A field computer and a stop button sit on a 4 mm steel bracket ahead of the driver. The bracket is screwed to a vertical round tube, 28 mm in diameter with a 2 mm wall, by two M6 x 20 screws 100 mm apart. The tube's wall is too thin to thread and its round face gives the bracket no seat. Design what goes into the tube at each screw; the tube can be drilled to suit, and is welded and painted afterwards. Someone may push with 100 N at 150 mm to one side of the tube. Outdoors, with vibration. 200 a year.

Each screw gets a threaded boss that passes right through the tube. It is a 28 mm length of 12 mm round bar in S235, sawn and tapped M6 from end to end, then welded into a cross hole.

Its length equals the tube's diameter, so its end lies level with the tube's crown and gives the bracket a flat seat 12 mm wide. To the left and right of the boss the tube falls away by up to 1.35 mm. On the bracket's side, weld only in these two hollows and dress the bead flush: a bead above or below the boss would hold the bracket off its seat. After the bracket's 4 mm, the screw has 16 mm of thread. Because the boss is held in both walls, tightening can't crush the tube or tear out one side.

The sideways push makes 100 x 0.15 = 15 N m, or 7.5 N m at each boss. Over half the seat's width, 6 mm, that pulls the screw with 1.25 kN, which an M6 holds easily. A rivet nut would save the welding, but grips only one 2 mm wall. The boss has 3 mm of metal round its thread.

CAD program (build123d, mm):

```python
"""Upright boss."""

from functools import cache
from build123d import *

CENTRE = [(0, 0)]
RACK_BAR_Z = 1020
RACK_TOP = 2085
SHELF_Z = (1175, 1605, 2035)
UPRIGHT_Z = (RACK_BAR_Z + 25 + RACK_TOP) / 2
UPRIGHT = ((28, 2), RACK_TOP - RACK_BAR_Z - 25, (16, [z - 8 - UPRIGHT_Z for z in SHELF_Z], True))
UPRIGHT_BOSS = (6, 12, UPRIGHT[0][0])  # thread, diameter, length


def disc(diameter, plane=Plane.XY, centre=(0, 0)):
    with BuildSketch(plane) as sketch:
        with Locations(centre):
            Circle(diameter / 2)
    return sketch.sketch


def posts(points, diameter, z0, z1, plane=Plane.XY, mode=Mode.ADD):
    with Locations(*[plane.location * Pos(x, y, (z0 + z1) / 2) for x, y in points]):
        Cylinder(diameter / 2, abs(z1 - z0), mode=mode)


def holes(points, diameter, z0, z1, plane=Plane.XY):
    posts(points, diameter, z0, z1, plane, Mode.SUBTRACT)


def plate(sketch, thickness, *drillings):
    """A flat piece with drillings (diameter, points)."""
    with BuildPart() as piece:
        extrude(sketch, thickness)
        for diameter, points in drillings:
            holes(points, diameter, 0, thickness)
    return piece.part


@cache
def make_ring(bore, outside, width):
    """A round piece with a bore through it; the boss's thread is drawn as a plain bore of its nominal diameter."""
    return plate(disc(outside), width, (bore, CENTRE))


result = make_ring(*UPRIGHT_BOSS)
```
